Job: hold a small gearbox against the back plate of a toy robot, and serve as the robot's face.

Datum: the gearbox's output shaft, running sideways; z is up.

- Gearbox: 18.8 mm wide and 22.5 mm deep, centred on the shaft. A 4 mm peg, 2 mm high, stands on its right side at z = 11.25.
- Plate: its front face is 11.95 mm behind the shaft. Seats on it, 0.7 mm high, carry the gearbox's back. Between its fences, z = 7.35 to 21.65 is free. It is 35 mm wide.
- Two ST2.2 x 9.5 screws come from behind through the 2.5 mm plate at x = ±15, z = 14.
- Crank pins turn with the shaft. Their heads sweep out to 9.1 mm from it, beyond 13.2 mm from the middle.
- Two eyes stick on in front, on pads centred 10.1 mm either side.
- The gearbox must not rattle, whatever the tolerances; shaft torque reaches 0.04 N m.
- Pupils fit it. 50,000 a year.

A clamp that bottoms on the plate would leave the gearbox loose whenever it came out a little small. So the feet stop 0.25 mm short, and the screws draw home a gearbox up to 0.25 mm too small.

It is an ABS bridge 14 mm high, which drops between the fences, with 2 mm walls. The room on each side of the gearbox narrows from 0.4 mm at the feet to 0.16 mm at the front. Ribs along its edges stand out only 0.8 mm, and the crank pins' heads pass them with 0.6 mm to spare.

Each foot has a boss 7.5 mm tall with a 1.8 mm pilot. The screw enters it by 6.75 mm and ends inside. Driving from behind leaves the front free for the eyes.

The peg needs a slot. I cut one on each side, both below the middle, and the peg takes the right one. The bosses stand 0.5 mm below the middle, so the clamp has one right way up. With slots above the middle too, it would also pass the peg upside down, and its pilots would then lie 1 mm off the plate's screw holes, where a pupil who forces the screws can split the bosses. Without them, the peg stops a clamp that is upside down. The slots are open toward the feet, so the mould's core forms them without slides. The face carries a pattern of small holes, eight of them sunk.

CAD program (CadQuery, mm):

```python
"""Motor clamp. Here z runs forward from the feet, and y runs up from the clamp's middle, which is the brief's z = 14.5."""

import math
import cadquery as cq

GRID = 5
GRID_HOLE = 1.8  # pilot for ISO 7049 ST2.2 screws
BOSS_D = 4.4
LEAD_IN = 0.3
FINE_DRAFT = 0.6
CASE_W = 18.8
CASE_D = 22.5
PEG_D = 4
MODULE = 0.5
SMALL_TEETH = 9
LARGE_TEETH = 36
GEAR_PIN_Z = MODULE * (SMALL_TEETH + LARGE_TEETH) / 2
PLATE_W = 35
PLATE_H = 60
PLATE_BOTTOM = -1
PLATE_MIDDLE = PLATE_BOTTOM + PLATE_H / 2
SEAT_H = 0.7
CLAMP_L, CLAMP_T, CLAMP_Z, CLAMP_SCREW_Z, CLAMP_SCREW_X = 14, 2, 14.5, PLATE_MIDDLE - 3 * GRID, 3 * GRID
CLAMP_RIB, CLAMP_RIB_H, CLAMP_SLOT_TOP = 1.6, 0.8, 15
CLAMP_SINK_D, CLAMP_SINK, CLAMP_SMALL_HOLE = 3.4, 1, 1.5
CLAMP_DRAW = 0.25  # its feet stand this far off the plate, so that its screws draw the gearbox onto the seats
CLAMP_INSIDE, CLAMP_DEEP = CASE_W + 0.8, CASE_D + SEAT_H - CLAMP_DRAW
CLAMP_BOSS_TOP = 7.5  # its screws come from behind, where the eyes don't cover them


def tan(degrees):
    return math.tan(math.radians(degrees))


def clamp_body():
    """The clamp's bridge and feet as a solid block. The feet stand on z = 0."""
    bridge = (
        cq.Workplane("XY")
        .rect(CLAMP_INSIDE + 2 * CLAMP_T, CLAMP_L)
        .extrude(CLAMP_DEEP + CLAMP_T, taper=FINE_DRAFT)
    )
    rib_y = (CLAMP_L - CLAMP_RIB) / 2
    ribs = (
        cq.Workplane("XY")
        .pushPoints([(0, -rib_y), (0, rib_y)])
        .rect(CLAMP_INSIDE + 2 * (CLAMP_T + CLAMP_RIB_H), CLAMP_RIB)
        .extrude(CLAMP_DEEP + CLAMP_T, taper=FINE_DRAFT)
    )
    feet = cq.Workplane("XY").rect(PLATE_W, CLAMP_L).extrude(CLAMP_T, taper=FINE_DRAFT)
    return bridge.union(ribs).union(feet)


slot_y, slot_r = GEAR_PIN_Z - CLAMP_Z, PEG_D / 2 + 0.1
inside = cq.Workplane("XY").rect(CLAMP_INSIDE, 2 * CLAMP_L).extrude(CLAMP_DEEP, taper=FINE_DRAFT)
clamp = (
    clamp_body()
    .cut(inside)
    .edges("|Y")
    .edges(cq.selectors.BoxSelector((-PLATE_W / 3, -1, CLAMP_DEEP - 0.01), (PLATE_W / 3, 1, CLAMP_DEEP + 0.01)))
    .fillet(0.4)
    .edges("|Y")
    .edges(cq.selectors.BoxSelector((-PLATE_W / 3, -1, -0.01), (PLATE_W / 3, 1, 0.01)))
    .chamfer(LEAD_IN)
)

# The gearbox's peg goes into one of these slots; with none above the middle, it stops a clamp that is upside down
slot_h = CLAMP_SLOT_TOP - slot_r
slot_foot = slot_r + slot_h * tan(FINE_DRAFT)
slot_reach = CLAMP_INSIDE / 2 + CLAMP_T + 0.1
slots = (
    cq.Workplane("YZ", origin=(0, slot_y, 0))
    .moveTo(-slot_foot, 0)
    .lineTo(slot_foot, 0)
    .lineTo(slot_r, slot_h)
    .threePointArc((0, CLAMP_SLOT_TOP), (-slot_r, slot_h))
    .close()
    .extrude(slot_reach, both=True)
)
slot_lead_in = (
    cq.Workplane("YZ", origin=(0, slot_y, 0))
    .polyline([
        (-slot_r - 2 * LEAD_IN, 0),
        (slot_r + 2 * LEAD_IN, 0),
        (slot_r, 2 * LEAD_IN),
        (-slot_r, 2 * LEAD_IN),
    ])
    .close()
    .extrude(slot_reach, both=True)
)
clamp = clamp.cut(slots).cut(slot_lead_in)

for side in (-1, 1):
    screw = cq.Vector(side * CLAMP_SCREW_X, CLAMP_SCREW_Z - CLAMP_Z, 0)
    boss = cq.Solid.makeCone(BOSS_D / 2, BOSS_D / 2 - 0.1, CLAMP_BOSS_TOP, screw)
    pilot = cq.Solid.makeCylinder(GRID_HOLE / 2, CLAMP_BOSS_TOP, screw)
    lead_in = cq.Solid.makeCone(GRID_HOLE / 2 + LEAD_IN, GRID_HOLE / 2, LEAD_IN, screw)
    clamp = (
        clamp.union(cq.Workplane(obj=boss))
        .cut(cq.Workplane(obj=pilot))
        .cut(cq.Workplane(obj=lead_in))
    )

clamp = (
    clamp.faces(">Z")
    .workplane(origin=(0, 0, 0))
    .rarray(GRID, GRID, 4, 2)
    .cboreHole(GRID_HOLE, CLAMP_SINK_D, CLAMP_SINK, CLAMP_T)
    .faces(">Z")
    .workplane(origin=(0, 0, 0))
    .rarray(GRID, GRID, 3, 3)
    .hole(CLAMP_SMALL_HOLE, CLAMP_T)
)

result = clamp
```
